This cover hides a hip motor on a walking robot, on the right-hand side of each leg's hip: 100 a year. It carries no leg load, only knocks. The motor needs air.

Datum: the hip's mid-plane and pitch axis; x outward, y back, z up.
- Mounting plate: face at x = 22, radius 50.5 about the axis. M3 threads at (22, 54, -16) and, on a 9 mm rib, at (31, 30.5, 44.5).
- Motor: 94 in diameter to x = 63, then 67 to x = 74.
- A fixed upright drive, 84 in diameter, stands at x = 0, y = 86, from z = -2 upward.
- Leads enter from behind near (52, 92, 20). On the right leg a 10 mm lead also leaves down and back near (52, 74, -11). Plugs measure 14 × 5.6.
- The other leg limits us to x = 85.

Visitors see it; it is black.

A drum with a tail, whose ports, slots and groove lie across the draw, would need a mould with slides. At 100 a year I sinter it in PA12 and paint it.

The wall is 2 mm. The drum keeps the plate's 50.5 mm radius, which leaves 1.5 mm round the motor. It ends at x = 76.5, so its inner face clears the motor by 0.5 mm, and a 13 mm bevel takes off the corner where the motor has already stepped down. The tail gives the leads room, and an 86 mm cut clears the upright drive by 1 mm.

Two M3 screws sit at the bottom of 6.4 mm wells, on pads 3.6 mm thick, so they are driven from outside. Both lead ports are 16 mm, because a plug measures 15.1 mm across its corners. Both are in every cover, so one part serves either leg. Six slots underneath let air in where visitors don't see them. A shallow groove runs round the drum.

CAD program (build123d, mm):

```python
"""Right drum cover. Outward is -x here, where the brief counts it as +x; y and z are the brief's."""

import functools
import math
from build123d import *

YAW_TO_PITCH = 86
LEFT, RIGHT = 1, -1
CLEARANCE = {2: 2.4, 2.5: 2.9, 3: 3.4, 4: 4.5, 5: 5.5, 6: 6.6, 8: 9}  # ISO 273, medium
WALL = 2
PAD, TAB, TAB_WIDTH, HEAD_SEAT = 4, 5, 7, 2.2  # a shell screw passes a pad of one shell into a tab of the next
PLATE = 5
ARCH_R = 41
ARCH_SEAMS = (34, 83)
DRUM_R, DRUM_GAP, DRUM_END, DRUM_BEVEL, DRUM_SEAM = 50.5, 17, 76.5, 13, 37
DRUM_FACE = DRUM_GAP + PLATE
TAIL = ((0, 0, DRUM_R), (76, 10, 16), (76, 30, 16), (58, 44, 16), (16, 30, 30))  # the outline wraps these circles
CHEEK_RIB = 9
YAW_COLLAR = 84
COVER_SCREWS, COVER_PAD = [(DRUM_FACE + CHEEK_RIB, 30.5, 44.5), (DRUM_FACE, 54, -16)], 3.6
PORT = 16
THIGH_ROWS = ((-432, 16, -11, 11), (-424, 31, -29, 29), (-407, 42, -43, 43), (-382, 45, -49, 49), (-349, 44, -49, 51), (-314, 37, -48, 48),
              (-280, 37, -49, 49), (-240, 45, -56, 51), (-198, 52, -63, 55), (-152, 58, -68, 60), (-108, 60, -68, 64), (-68, 58, -60, 66))
SHIN_ROWS = ((-356, 27, -32, 32), (-245, 34, -38, 40), (-130, 42, -45, 48), (-43, 46, -50, 52))
HEAD_ROWS = ((1380, 13, -96, -58), (1385, 23, -103, -34), (1395, 35, -110, 0), (1411, 48, -117, 38), (1436, 62, -123, 66), (1470, 73, -125, 86),
             (1505, 77, -127, 90), (1540, 73, -117, 83), (1570, 58, -94, 62), (1590, 36, -63, 29), (1598, 12, -30, -4))
THIGH_FULL = 2.4
SHIN_FULL = 2.8
HEAD_FULL = 2.2
BELT = ((50, -96, 1098), (92, -34, 1117), (92, 56, 1144), (70, 76, 1150))
BADGE = ((20, -111, 1236), (46, -111, 1190), (8, -111, 1124))
ARMPIT = (124, -78, 1257)
CHEST_FACETS = {
    "badge": BADGE, "throat": (BADGE[0], (0, -88, 1300), (32, -88, 1300)), "breast": (BADGE[0], BADGE[1], (112, -72, 1314)),
    "rib": (BADGE[1], ARMPIT, BELT[0]), "midriff": (BELT[0], (0, -96, 1098), (0, -111, 1124)), "flank": (ARMPIT, BELT[0], BELT[1]),
    "side": (BELT[1], BELT[2], (124, 9, 1226)), "shoulder": (ARMPIT, (124, 80, 1257), (121, 0, 1329)), "slope": ((121, -70, 1328), (121, 60, 1328), (40, 0, 1342)),
    "nape": ((0, 100, 1280), (50, 100, 1280), (0, 66, 1336)), "back": ((0, 100, 1200), (50, 100, 1200), (0, 100, 1280)),
    "loin": (BELT[3], (0, 76, 1150), (0, 100, 1205)), "blade": (BELT[2], BELT[3], (122, 87, 1233))}
BELLY_FACETS = {
    "front": (BELT[0], (0, -96, 1098), (0, -72, 980)), "corner": (BELT[0], (32, -72, 980), (58, -64, 980)), "flank": (BELT[0], BELT[1], (85, -24, 985)),
    "side": (BELT[1], BELT[2], (85, 20, 985)), "blade": (BELT[2], BELT[3], (85, 58, 987)), "back": (BELT[3], (0, 76, 1150), (0, 72, 985))}
X, Y, Z = Vector(1, 0, 0), Vector(0, 1, 0), Vector(0, 0, 1)
SIDE_VIEW, FRONT_VIEW = Plane.YZ, Plane.XZ
CUT = Mode.SUBTRACT
STANDING = (Align.CENTER, Align.CENTER, Align.MIN)


def outline(*corners):
    """A polygon; a corner's third number is its radius."""
    with BuildSketch() as sketch:
        points = [c[:2] for c in corners]
        clockwise = sum(a[0] * b[1] - a[1] * b[0] for a, b in zip(points, points[1:] + points[:1])) < 0
        Polygon(*(points[::-1] if clockwise else points), align=None)
        for x, y, radius in (c for c in corners if len(c) > 2):
            fillet(sketch.vertices().sort_by_distance((x, y, 0))[0], radius)
    return sketch.sketch


def panel(x0, x1, y0, y1, radius=0):
    return outline(*[(x, y, radius) if radius else (x, y) for x, y in ((x0, y0), (x1, y0), (x1, y1), (x0, y1))])


def rounds(*circles):
    """Circles (x, y, radius), each joined to the next by its tangents."""
    with BuildSketch() as sketch:
        for x, y, radius in circles:
            with Locations((x, y)):
                Circle(radius)
        for (x0, y0, r0), (x1, y1, r1) in zip(circles, circles[1:]):
            way, spread = math.atan2(y1 - y0, x1 - x0), math.acos((r0 - r1) / math.hypot(x1 - x0, y1 - y0))
            ends = ((x0, y0, r0, way - spread), (x1, y1, r1, way - spread), (x1, y1, r1, way + spread), (x0, y0, r0, way + spread))
            add(outline(*[(x + r * math.cos(a), y + r * math.sin(a)) for x, y, r, a in ends]))
    return sketch.sketch


def blend(*shapes, radius=0, less=()):
    """Sketches joined into one, with the cutter's radius in the inside corners."""
    with BuildSketch() as sketch:
        for shape in shapes:
            add(shape)
        for shape in less:
            add(shape, mode=CUT)
        if radius:
            face = sketch.face()
            fillet([v for v in sketch.vertices() if sum(face.is_inside((v.X + x, v.Y + y, 0)) for x, y in circle(0.4, 36, 3)) > 19], radius)
    return sketch.sketch


def circle(d, count, first=None):
    """The places on a bolt circle."""
    first = 180 / count if first is None else first
    return [polar(d / 2, first + 360 * k / count) for k in range(count)]


def slab(sketch, start, end, on=Plane.XY, mode=Mode.ADD):
    """Extrudes a sketch between two coordinates of the axis that its view looks along."""
    way = -1 if on is FRONT_VIEW else 1
    return extrude(on.offset(way * start) * sketch, abs(end - start), dir=on.z_dir * math.copysign(1, way * (end - start)), mode=mode)


def boss(at, along, d, length, mode=Mode.ADD):
    with Locations(Plane(Vector(at), z_dir=along)):
        Cylinder(d / 2, length, align=STANDING, mode=mode)


def hole(at, along, d, depth):
    boss(at, along, d, depth, CUT)


def sided(thing, side):
    """A point, direction or plane of the left side, on the side asked for."""
    if isinstance(thing, Plane):
        return Plane(sided(thing.origin, side), sided(thing.x_dir, side), sided(thing.z_dir, side))
    x, y, z = thing
    return Vector(side * x, y, z)


def on_row(row, full, angle):
    z, half, front, back = row
    c, s = polar(1, angle)
    reach = (abs(c) ** full + abs(s) ** full) ** (-1 / full)
    return Vector(half * reach * c, (front + back) / 2 + (back - front) / 2 * reach * s, z)


def on_skin(rows, full, z, angle):
    a, b = next((a, b) for a, b in zip(rows, rows[1:]) if a[0] <= z <= b[0])
    return on_row([u + (v - u) * (z - a[0]) / (b[0] - a[0]) for u, v in zip(a, b)], full, angle)


def pair(at, normal, root):
    """A shell screw on each side of the middle: its plane on the skin, and how far along x its tab is rooted."""
    way = root - at - normal * normal.dot(root - at)
    return [(sided(Plane(at, way.normalized(), normal), side), way.length) for side in (LEFT, RIGHT)]


def skin_screws(rows, full, at, root):
    """at and root are (z, angle from the side toward the back)."""
    spot = functools.partial(on_skin, rows, full)
    z, angle = at
    normal = (spot(z, angle + 2) - spot(z, angle - 2)).cross(spot(z + 2, angle) - spot(z - 2, angle)).normalized()
    return pair(spot(*at), normal, spot(*root))


def facet(corners):
    a, b, c = map(Vector, corners)
    normal = (b - a).cross(c - a).normalized()
    return Plane(a, z_dir=normal * math.copysign(1, normal.dot(a - Vector(0, 0, 1200))))


def facet_screws(corners, at, way):
    plane = facet(corners)
    at = Vector(at).project_to_plane(plane)
    return pair(at, plane.z_dir, at + Vector(way))


thigh_screws = functools.partial(skin_screws, THIGH_ROWS, THIGH_FULL)
shin_screws = functools.partial(skin_screws, SHIN_ROWS, SHIN_FULL)
SHELL_SCREWS = [
    ("Thigh front", "Thigh collar", thigh_screws((-122, -10), (-96, -10))),
    ("Thigh back", "Thigh collar", thigh_screws((-120, 56), (-102, 56))),
    ("Thigh front", "Knee cover", pair(Vector(37, -4, -272), X, Vector(37, -4, -289))),
    ("Knee cover", "Knee back", thigh_screws((-347, 0), (-347, 23))),
    ("Thigh back", "Knee back", thigh_screws((-280, 54), (-297, 54))),
    ("Roll cover", "Roll lid", pair(Vector(ARCH_R, ARCH_SEAMS[1] - 6, 0), X, Vector(ARCH_R, ARCH_SEAMS[1] + 6, 0))),
    ("Shin front", "Shin back", shin_screws((-96, -14), (-96, 9)) + shin_screws((-330, -12), (-330, 18))),
    ("Shin back", "Shin front", shin_screws((-76, 19), (-76, -3)) + shin_screws((-314, 26), (-314, -4))),
    ("Face mask", "Skull", skin_screws(HEAD_ROWS, HEAD_FULL, (1516, -50), (1521, -39)) + pair(Vector(10, -38, 1387), -Z, Vector(16, -24, 1387))),
    ("Chest", "Yoke", facet_screws(CHEST_FACETS["side"], (119, 20, 1212), (0, 0, 19)) + facet_screws(CHEST_FACETS["throat"], (62, -83, 1314), (-9, 0, 12))),
    ("Back", "Yoke", facet_screws(CHEST_FACETS["side"], (117, 46, 1215), (0, 0, 19)) + facet_screws(CHEST_FACETS["nape"], (62, 81, 1312), (-10, -8, 13))),
    ("Belly back", "Back", facet_screws(BELLY_FACETS["back"], (45, 76, 1138), (0, 0, 18))),
    ("Chest", "Belly front", facet_screws(CHEST_FACETS["midriff"], (20, -103, 1110), (0, 0, -22))),
    ("Belly front", "Tray", facet_screws(BELLY_FACETS["side"], (85, 8, 994), (0, 0, -15)) + facet_screws(BELLY_FACETS["corner"], (50, -67, 984), (0, 0, -16))),
    ("Belly back", "Tray", facet_screws(BELLY_FACETS["side"], (85, 44, 995), (0, 0, -15))),
]


def hollow(name, room, posts=()):
    """Takes the room out of a shell, and leaves its screw pads, its tabs and its posts (at, along, d)."""
    pads = [s for over, _, screws in SHELL_SCREWS if over == name for s in screws]
    tabs = [s for _, under, screws in SHELL_SCREWS if under == name for s in screws]
    with BuildPart() as core:
        add(room)
        for plane, _ in pads:
            hole(plane.from_local_coords((0, 0, -PAD)), plane.z_dir, TAB_WIDTH + 1, 2 * PAD)
        for plane, reach in tabs:
            hole(plane.from_local_coords((reach, 0, -PAD - TAB - 1)), plane.z_dir, TAB_WIDTH + 1, 4 * PAD)
        for at, along, d in posts:
            hole(at, along, d, 70)
    add(core.part, mode=CUT)
    for plane, _ in pads:
        hole(plane.from_local_coords((0, 0, -HEAD_SEAT)), plane.z_dir, 4.8, 2 * PAD)
        hole(plane.origin, -plane.z_dir, 2.6, PAD + 1)
    for plane, reach in tabs:
        slab(rounds((0, 0, TAB_WIDTH / 2), (reach, 0, TAB_WIDTH / 2)), -PAD - TAB, -PAD, plane)
        hole(plane.from_local_coords((0, 0, -PAD)), -plane.z_dir, 1.7, TAB)


def teardrop(inset=0):
    circles = [(Vector(y, z), radius - inset) for y, z, radius in TAIL]
    normals = [math.degrees(math.atan2((b - a).Y, (b - a).X) - math.acos((ra - rb) / (b - a).length)) for (a, ra), (b, rb) in zip(circles, circles[1:] + circles[:1])]
    with BuildSketch() as sketch:
        with BuildLine():
            arcs = [CenterArc(centre, radius, normals[k - 1], (normals[k] - normals[k - 1]) % 360) for k, (centre, radius) in enumerate(circles)]
            for k, arc in enumerate(arcs):
                Line(arcs[k - 1] @ 1, arc @ 0)
        make_face()
    return sketch.sketch


def drum_form(way, wall=0):
    """The drum and its tail, bevelled at the outer end."""
    shoulder, end = DRUM_END - DRUM_BEVEL - 0.4 * wall, DRUM_END - wall
    with BuildPart() as part:
        slab(teardrop(wall), way * DRUM_FACE, way * shoulder, SIDE_VIEW)
        loft([SIDE_VIEW.offset(way * shoulder) * teardrop(wall), SIDE_VIEW.offset(way * end) * teardrop(wall + end - shoulder)], ruled=True)
    return part.part


def drum_cover(way):
    with BuildPart() as part:
        add(drum_form(way))
        slab(blend(teardrop(-1), less=[teardrop(0.7)]), way * DRUM_SEAM, way * (DRUM_SEAM + 1), SIDE_VIEW, CUT)
        hollow("Drum cover", drum_form(way, WALL), [((way * x, y, z), X * way, 10) for x, y, z in COVER_SCREWS])
        hole((0, YAW_TO_PITCH, -8), Z, YAW_COLLAR + 2, 80)
        for x, y, z in COVER_SCREWS:
            hole((way * x, y, z), X * way, CLEARANCE[3], COVER_PAD)
            hole((way * (x + COVER_PAD), y, z), X * way, 6.4, 70)
        hole(sided(CHAIN_PORT, way) - Y * 4, Y, PORT, 8)
        hole(sided(TAIL_PORT, way) - TAIL_WAY * 6, TAIL_WAY, PORT, 12)
        underside = Plane(sided(TAIL_PORT, way), X, TAIL_WAY)
        for along in DRUM_VENTS:
            slab(panel(-10, 9, along, along + 3.5, 1.5), -6, 2, underside, CUT)
    return part.part


TAIL_PORT, CHAIN_PORT, TAIL_WAY = Vector(52, 74, -11), Vector(52, 92, 20), Vector(0, *polar(1, -55))
DRUM_VENTS = (28, 34, 40, 46, 52, 58)  # slots in the underside, from the tail's port; the warm air leaves by the yaw drive's opening

with BuildPart() as part:
    add(mirror(drum_cover(LEFT), Plane.YZ, mode=Mode.PRIVATE))

result = part.part
```
